A straight member joins a golf trolley's folding hinge to the head that carries its console and handlebar.

- The two axes are 309 mm apart. The member butts against a stop 30 mm from the hinge's axis, and another 25 mm from the head's.
- Moulded pockets grip it, 44 mm deep at the hinge and 47 mm at the head. They are shaped to suit.
- A user who leans on the grips bends it in the upright plane with 100 N m at the hinge.
- A six-core cable with a 7 mm plug passes inside, out of sight.
- It is seen and touched, and stands in the rain.
- Make 20,000 a year.

A straight piece with one section all along is best cut from an extruded profile: no tool but the profile's die, and no waste. The stops set its length: 309 - 30 - 25 = 254 mm.

The section is 35 mm wide and 32 high, with a 2 mm wall and 13 mm corners. It is round enough for the hand, yet can't turn in its pockets as a plain round tube could. With a section modulus of about 1,700 mm³, 100 N m give 58 MPa, and some 65 at a rivet hole. That is well within 6063-T6. The hollow, 31 x 28 mm, passes the plug easily.

One 4.1 mm rivet hole near each end lies in the underside, out of view: 28 mm from the hinge end and 26 mm from the other. Paint finishes it.

The part in CadQuery (millimetres):

```python
"""Handle tube."""

import cadquery as cq

RIVET_HOLE = 4.1
TUBE_WALL = 2
HANDLE_W = 35
HANDLE_H = 32
HANDLE_R = 13
HANDLE_ENDS = (30, 284)
HANDLE_RIVETS = (58, 258)

tube = (
    cq.Workplane("XY", origin=(0, HANDLE_ENDS[0], 0))
    .box(HANDLE_W, HANDLE_ENDS[1] - HANDLE_ENDS[0], HANDLE_H, centered=(True, False, True))
    .edges("|Y")
    .fillet(HANDLE_R)
    .faces("<Y or >Y")
    .shell(-TUBE_WALL)
)

rivet_holes = (
    cq.Workplane("XY")
    .pushPoints([(0, y) for y in HANDLE_RIVETS])
    .circle(RIVET_HOLE / 2)
    .extrude(-30)
)

result = tube.cut(rivet_holes)
```
